A spray drone needs a small shelf above its centre plate for an 87 g flight controller and a 45 g satellite compass. With the origin at the shelf's centre and y to the rear, it stands on four M3 pillars at (±30, ±86) mm; the controller, 46 × 72 mm, is taped down centred at y = −19, and the compass stands on two M3 pillars at (±20, 66). At each end of the controller four leads of up to 3 mm, within 20 mm of the centreline, must drop into the bay below, while units on both sides leave 132 mm of width; 400 a year are needed, for a closed bay that vibrates.

The load is only about 130 g, so a flat sheet is enough. I rout it from 2 mm phenolic laminate, which is non-magnetic beside the compass and insulates the electronics from the leads below.

The shelf is 96 × 190 mm with 16 mm corners. That leaves 18 mm to the units on each side and 9 mm from the end pillars' centres to the edge. All six screw holes are 3.4 mm, for M3.

Two slots, 44 × 14 mm, lie at y = −66 and y = 28. Each begins 4 mm beyond an end of the controller, so the leads turn straight down instead of crossing the shelf to its edge. Their rounded ends leave no sharp inside corner to start a crack. Square rims could chafe through a lead as the bay vibrates, so those of both slots are rounded by 0.5 mm, above and below, by hand after routing. Everything is cut through from one face, so the sheet needs one set-up.

CAD program (CadQuery, mm):

```python
"""Deck."""

import cadquery as cq

CLEAR = {3: 3.4, 4: 4.5, 5: 5.5}


def corners(x, y, about=(0, 0)):
    return [(about[0] + i * x, about[1] + j * y) for i, j in ((1, 1), (-1, 1), (-1, -1), (1, -1))]


DECK_T = 2
DECK_SIZE = (96, 190)
DECK_POSTS = corners(30, 86)
DECK_SLOTS, DECK_SLOT = [(0, -66), (0, 28)], (44, 14)
DECK_SLOT_RIM = 0.5  # rounded above and below, so that no lead chafes
GPS_Y = 66
GPS_SCREW_X = 20
GPS_SCREWS = [(s * GPS_SCREW_X, GPS_Y) for s in (1, -1)]
DECK_HOLES = {CLEAR[3]: DECK_POSTS + GPS_SCREWS}


def screw_holes(body, table):
    for d, points in table.items():
        body = body.faces(">Z").workplane(origin=(0, 0, 0)).pushPoints(points).hole(d)
    return body


def around_slot(x, y):
    dx, dy = DECK_SLOT[0] / 2 + 1, DECK_SLOT[1] / 2 + 1
    return cq.selectors.BoxSelector((x - dx, y - dy, -1), (x + dx, y + dy, DECK_T + 1), boundingbox=True)


def make_deck():
    deck = (
        cq.Workplane("XY")
        .box(*DECK_SIZE, DECK_T, centered=(True, True, False))
        .edges("|Z")
        .fillet(16)
        .faces(">Z")
        .workplane(origin=(0, 0, 0))
        .pushPoints(DECK_SLOTS)
        .slot2D(*DECK_SLOT)
        .cutBlind(-DECK_T)
    )
    deck = screw_holes(deck, DECK_HOLES)
    # Each slot's rim is four edges, on either face.
    first, second = DECK_SLOTS
    return deck.faces("|Z").edges(around_slot(*first) + around_slot(*second)).fillet(DECK_SLOT_RIM)


result = make_deck()
```
